- Sits between a pump block and the gear stage on top of it, and holds the upper end of the pump's shaft.
- Datum: the block's top face, on the shaft's axis; z up.
- Block: a 42 mm bore goes down from the datum. Four M5 screws pass at x = -22 and 32, y = ±14.
- Bearing: 28 x 8 mm, its lower face at z = -23, free to shift a little lengthwise. It takes 410 N from alternate sides at 6,000 rpm. An 8 mm shaft end goes on up to the gears.
- The gears run on the top face, z = 10, at up to 10 bar. The second one turns on a 6 mm pin at x = 16.8; two 4 mm dowels at (-5, -18) and (22, 17) align the stage.
- A flow valve's spool, 8.96 mm, slides upright at (8.4, -30) and spills toward the front at z = 7.5.
- Strained oil goes down at (-8, 15).
- Always in oil; 600 a year.

The gears rub on this plate and a spool slides in it, both in oil. Cast iron suits that, and comes as bar.

A 10 mm flange lies on the block, and a 41.96 mm spigot reaches 23 mm down into the 42 mm bore, where it centres the shaft's upper bearing. Spigot and bearing seat are turned in one chucking so that they share an axis. The seat is 28.02 mm and 8.3 mm deep, which lets the bearing shift by 0.3 mm as the shaft warms.

The rest is milled: an 8.5 mm hole for the shaft's end, a reamed 9 mm bore for the spool with a 3 mm spill port to the front, and a 4 mm oil way through flange and spigot. The holes for idler pin and dowels are 0.01 mm under size and blind, so the pins stay put.

The top face is ground last, because leakage past the gears depends on its flatness.

The model, in OpenSCAD:

```openscad
// Bearing plate.

$fn = 96;

DECK_Z = 64;
HIGH_BEARING_Z = 41;
CRANK_ROOM = 42;
// bearing 6001, free to shift lengthwise in its seat
BEARING_SEAT = 28.02;
BEARING_W = 8;
BEARING_SHOULDER = 24;
BEARING_FLOAT = 0.3;
GALLERY_Y = -30;
GEAR_MODULE = 0.7;
GEAR_TEETH = 24;
QUILL_HOLE = 8.5;
IDLER_X = GEAR_MODULE * GEAR_TEETH;
IDLER_PIN_D = 6;
DOWEL_D = 4;
PIN_GRIP = 0.01;
GEAR_Z = DECK_Z + 10;
PUMP_SCREWS = [for (x = [-22, 32], y = [-14, 14]) [x, y]];
PUMP_DOWELS = [[-5, -18], [22, 17]];
CHECK_AT = [IDLER_X / 2, GALLERY_Y];
FEED_AT = [-8, 15];
PUMP_PLATE_X = [-29, 39];
SPOOL_BORE = 9;
SPOOL_PORT_D = 3;
SPOOL_PORT_Z = GEAR_Z - 2.5;

PUMP_PINS = [[[[IDLER_X, 0]], IDLER_PIN_D, 8], [PUMP_DOWELS, DOWEL_D, 7]];

top = GEAR_Z - DECK_Z;
drop = DECK_Z - HIGH_BEARING_Z;
spigot = CRANK_ROOM - 0.04;
edge = 0.5;  // chamfer of the spigot and the bearing seat
eps = 0.01;

function unit(v) = v / norm(v);

// The arc of radius r that rounds the convex corner p between a and b, counterclockwise.
function corner_arc(a, p, b, r, steps = 24) =
    let (
        u = unit(a - p),
        v = unit(b - p),
        half = acos(u * v) / 2,
        centre = p + unit(u + v) * r / sin(half),
        start = atan2(-u[1], -u[0]) - 90,
        sweep = 180 - 2 * half
    )
    [for (i = [0 : steps])
        let (t = start + sweep * i / steps)
        centre + r * [cos(t), sin(t)]];

// A closed convex outline through corners [x, y, radius], counterclockwise.
module outline(corners) {
    n = len(corners);
    xy = [for (c = corners) [c[0], c[1]]];
    polygon([
        for (i = [0 : n - 1])
            each corner_arc(xy[(i + n - 1) % n], xy[i], xy[(i + 1) % n], corners[i][2])
    ]);
}

// Through holes along z.
module holes(d, places) {
    for (at = places)
        translate([at[0], at[1], -drop - eps])
            cylinder(d = d, h = drop + top + 2 * eps);
}

module pump_plate_blank(thickness) {
    left = PUMP_PLATE_X[0];
    right = PUMP_PLATE_X[1];
    linear_extrude(thickness)
        outline([
            [left, -18, 6],
            [IDLER_X / 2, -40, 10],
            [right, -19, 6],
            [right, 21, 6],
            [0, 25, 20],
            [left, 21, 6]
        ]);
}

module bearing_spigot() {
    r = spigot / 2;
    translate([0, 0, -drop])
        rotate_extrude()
            polygon([[0, 0], [r - edge, 0], [r, edge], [r, drop + eps], [0, drop + eps]]);
}

module bearing_bore() {
    seat = BEARING_SEAT / 2;
    shoulder = BEARING_SHOULDER / 2;
    translate([0, 0, -drop])
        rotate_extrude()
            polygon([
                [0, -eps],
                [seat + edge + eps, -eps],
                [seat, edge],
                [seat, BEARING_W + BEARING_FLOAT],
                [shoulder, BEARING_W + BEARING_FLOAT],
                [shoulder, BEARING_W + 2],
                [0, BEARING_W + 2]
            ]);
}

difference() {
    union() {
        pump_plate_blank(top);
        bearing_spigot();
    }
    holes(5.5, PUMP_SCREWS);
    bearing_bore();
    holes(QUILL_HOLE, [[0, 0]]);
    holes(4, [FEED_AT]);
    holes(SPOOL_BORE, [CHECK_AT]);

    // the flow valve spills here
    translate([CHECK_AT[0], CHECK_AT[1], SPOOL_PORT_Z - DECK_Z])
        rotate([90, 0, 0])
            cylinder(d = SPOOL_PORT_D, h = SPOOL_BORE);

    for (pins = PUMP_PINS, at = pins[0])
        translate([at[0], at[1], top - pins[2]])
            cylinder(d = pins[1] - PIN_GRIP, h = pins[2] + eps);
}
```
